- Carries a small steel vacuum tank, 3 kg with its fittings, beside a lifter's frame.
- Datum: the middle of the tank's slanted end, x along the tank, y across it. The side that faces the frame is at y = 60 and is flat from x = 35 to x = 190.
- Two M6 studs stand up from level frame tubes at (25.7, 106.4) and (211.3, 122.1). Each has a weld flange at its foot, 7.5 mm across and 1 mm high. The lug rests on those tubes, 16 mm above the tank's mid-height.
- Three ports leave the same side at mid-height, at x = 76, 112 and 148. Their sockets are 20 mm across and end at y = 75.
- Elbow fittings are screwed into the outer two ports with the lug in place, and swing up to 25 mm round each port's axis at about y = 88. A straight sensor is screwed into the middle port and reaches y = 117.
- The crane jolts it; the lug stays on the tank for good. Number a year: 400.

Three fittings have to turn between the tank and its studs, so a full rectangular plate is out. I cut a shallow strip with an ear at each end. The strip stops at y = 72, short of where the elbows swing. The ears slope away from the outer ports, leaving about 26 mm beside each axis at y = 88.

It is laser-cut from 4 mm S235, which welds readily to the tank along 148 mm. The ears are 22 and 26 mm wide at their roots. The tank's 30 N, acting some 115 mm from the studs, bends them by 3.4 N m, about 27 MPa, which leaves room for jolts.

The holes are 10 mm for M6 studs, because the tank and the frame are both weldments and won't match exactly. They have to pass the studs' 7.5 mm flanges too: 8 mm holes would leave 0.25 mm a side, so the pair would take up only 0.5 mm of error in the studs' spacing, and a welded frame can easily be 1 mm out. At 10 mm they leave 1.25 mm a side, and the pair takes up 2.5 mm. The nuts go on 18 mm washers, which cover the holes even where a flange lies against one side. The plate is flat and has no bends, so it can be turned over for a mirrored tank.

The part in CadQuery (millimetres):

```python
"""Tank lug. x and y are measured from the tank's datum; z = 0 is the lug's underside, 16 mm above the tank's mid-height."""

from math import cos, radians, sin
import cadquery as cq

SOCKET_ANGLE = 32.8
SOCKET_B = 180 + SOCKET_ANGLE
TANK_MITRE = 30
TANK_AT, TANK_Z = (310, 31), 384  # where the tank's datum lies: along and beside a frame tube, from the frame's centre, and its height
TANK_LUG = ((40, 60), (188, 60), (230, 126, 8), (208, 138, 8), (165, 72, 10), (58, 72, 5), (32, 123, 8), (9, 106, 8))  # cut back, so that the fittings can turn
TANK_LUG_T, TANK_LUG_HOLE, LUG_STUD_R, LUG_STUD_CROSS = 4, 10, 205, 182  # the holes clear the studs' 7.5 mm weld flanges by 1.25 mm a side, under 18 mm washers
UP = (0, 0, 1)


def polar(angle, radius):
    return radius * cos(radians(angle)), radius * sin(radians(angle))


def plate(corners, thickness):
    """A plate through corners, each with its radius if it has one."""
    body = cq.Workplane("XY").polyline([corner[:2] for corner in corners]).close().extrude(thickness)
    for x, y, *radius in corners:
        if radius:
            corner = cq.selectors.NearestToPointSelector((x, y, thickness / 2))
            body = body.edges("|Z").edges(corner).fillet(radius[0])
    return body


def spot(place, x=0, y=0, z=0):
    return (place * cq.Location((x, y, z))).toTuple()[0]


TANK = cq.Location((0, 0, 0), UP, SOCKET_B) * cq.Location((*TANK_AT, TANK_Z), UP, 90 + TANK_MITRE)
LUG_STUDS = [polar(*p) for p in ((SOCKET_B, LUG_STUD_R), (270, LUG_STUD_CROSS))]

lug = plate(TANK_LUG, TANK_LUG_T)
holes = (
    cq.Workplane("XY")
    .pushPoints([spot(TANK.inverse, *p)[:2] for p in LUG_STUDS])
    .circle(TANK_LUG_HOLE / 2)
    .extrude(TANK_LUG_T)
)

result = lug.cut(holes)
```
